Fixed axle inside a mower's geared wheel hub. Distances run outward from the end of the clamp that holds it.

- Clamp: grips 25 mm inward of 0; bore 14 with a flat 6 from the axis.
- Shaft seal for a 15 shaft: 4 to 11.
- Bearing 6902 (bore 15): 11.5 to 18.5; locates the wheel. Its inner ring is slid on and bonded.
- Motor stator, bore 15: 32 to 40.
- Two 688 bearings (bore 8): 42 to 52.
- Gear carrier: 69.5 to 75.5, bore 8 with a flat 3.2 from the axis; takes 7.2 N m.
- Bearing 626 (bore 6): 77 to 83, bonded; must not be clamped endways.
- A 4 mm motor lead leaves between bearing and stator and runs out through the clamped end, in a seal made for an 8 bore.
- Wheel load: 350 N in a drop, up to 82 out.
- 320,000 a year.

Everything slides on from an end, so the diameters step down both ways from an 18 mm collar. On the clamp side they are 14.98 under the bearing, 14.9 under the seal and 14 in the clamp; the bearing passes the flat without touching it. The seal's free lip is about 1 mm narrower than its 15 shaft and can catch on the flat's edges, so it goes on over a sleeve with a 0.3 mm wall, which the bearing clears too. Outward they fall to 15, 8 and 6.

The 626 takes 350 x 67 / 65 = 361 N in a drop. Its middle is 38 mm beyond the start of the 8 mm journal, so that section sees 13.7 N m and 273 MPa, and up to 2.7 times that, about 740 MPa, at the sharp shoulder. Annealed 420 yields near 350 MPa, so I harden it to 48 HRC, where it yields above 1,200. The seats are ground afterwards.

The shoulder before the 626 stands 0.5 mm back, so the screws between drum and cover can't clamp the two bearings against each other.

The 8 mm bore stops before the thin journal begins. A slot 6 mm wide lets the lead out. It runs from 19.5 to 31.5: begun at 17.5, it would cut 1 mm into the seat of the 6902 and let the bonding agent through to the lead. Its 12 mm are ample for a 4 mm lead.

The part in build123d (millimetres):

```python
"""Axle, along Z, which points outward; z = 0 lies 2 mm outward of the clamp's end."""

import math
from build123d import *

AXLE_D = 14
AXLE_FLAT = 6


def outline(corners, inset=0.0, z=0.0):
    """A closed wire through corners (x, y, radius), moved inward by inset."""
    points = [Vector(c[0], c[1], z) for c in corners]
    hand = math.copysign(1, sum(p.cross(q).Z for p, q in zip(points, points[1:] + points[:1])))
    bends = []
    for k, p in enumerate(points):
        a, b = (p - points[k - 1]).normalized(), (points[(k + 1) % len(points)] - p).normalized()
        turn = math.atan2(a.cross(b).Z, a.dot(b))
        p = p + Vector(-a.Y - b.Y, a.X + b.X) * (hand * inset / (1 + a.dot(b)))
        r = max(corners[k][2] - math.copysign(1, turn * hand) * inset, 0.3) if corners[k][2:] and corners[k][2] else 0
        leg = r * abs(math.tan(turn / 2))
        bends.append((p - a * leg, p + (b - a).normalized() * (r / math.cos(turn / 2) - r), p + b * leg) if r else (p,))
    edges = []
    for bend, after in zip(bends, bends[1:] + bends[:1]):
        edges += [Edge.make_three_point_arc(*bend)] if len(bend) > 1 else []
        edges.append(Edge.make_line(bend[-1], after[0]))
    return Wire(edges)


def spun(*profile):
    """A profile (r, z, radius) revolved about Z."""
    return Solid.revolve(Face(outline(profile)).moved(Plane.XZ.location), 360, Axis.Z)


def block(x0, x1, y0, y1, z0, z1):
    return Solid.make_box(x1 - x0, y1 - y0, z1 - z0, Plane((x0, y0, z0)))


def cut(*solids):
    add([s for item in solids for s in (item if isinstance(item, list) else [item])], mode=Mode.SUBTRACT)


LAND_R, SEAT_R, END_R = 7.45, 7.49, 2.99
DRUM_BEARING_Z, END_FLOAT = 75, 0.5  # the cover's bearing locates the wheel; the drum's finds its own place on the journal
JOURNAL_Z = DRUM_BEARING_Z - END_FLOAT
AXLE = [(AXLE_D / 2 - 0.5, -30), (AXLE_D / 2, -29.5), (AXLE_D / 2, -0.8), (LAND_R, 0.6), (LAND_R, 9.2), (SEAT_R, 9.5), (SEAT_R, 16.5), (9, 16.5), (9, 30), (7.5, 30), (7.5, 37.5), (7, 38),
        (5.2, 38), (5.2, 40), (4, 40), (4, JOURNAL_Z - 0.4), (3.6, JOURNAL_Z), (END_R, JOURNAL_Z), (END_R, 80.6), (2.6, 81)]
AXLE_BORE, AXLE_SLOT, CARRIER_Z, CARRIER_FLAT = (8, 27), (6, 20.5, 26.5), (67.5, 73.5), 3.2  # the slot's width, and the centres of its round ends

with BuildPart() as axle:  # seats of 15 for bearing 6902 and the lip seal, of 8 for two 688, of 6 for 626
    add(spun((AXLE_BORE[0] / 2, -30), *AXLE, (0, 81), (0, AXLE_BORE[1] + 2.4), (AXLE_BORE[0] / 2, AXLE_BORE[1])))
    cut(block(-8, 8, -9, -AXLE_FLAT, -31, -1.5), block(-5, 5, -5, -CARRIER_FLAT, CARRIER_Z[0], 76))
    with BuildSketch(Plane.XZ):  # the lead's way out
        with Locations((0, (AXLE_SLOT[1] + AXLE_SLOT[2]) / 2)):
            SlotCenterToCenter(AXLE_SLOT[2] - AXLE_SLOT[1], AXLE_SLOT[0], rotation=90)
    extrude(amount=10, mode=Mode.SUBTRACT)

result = axle.part
```
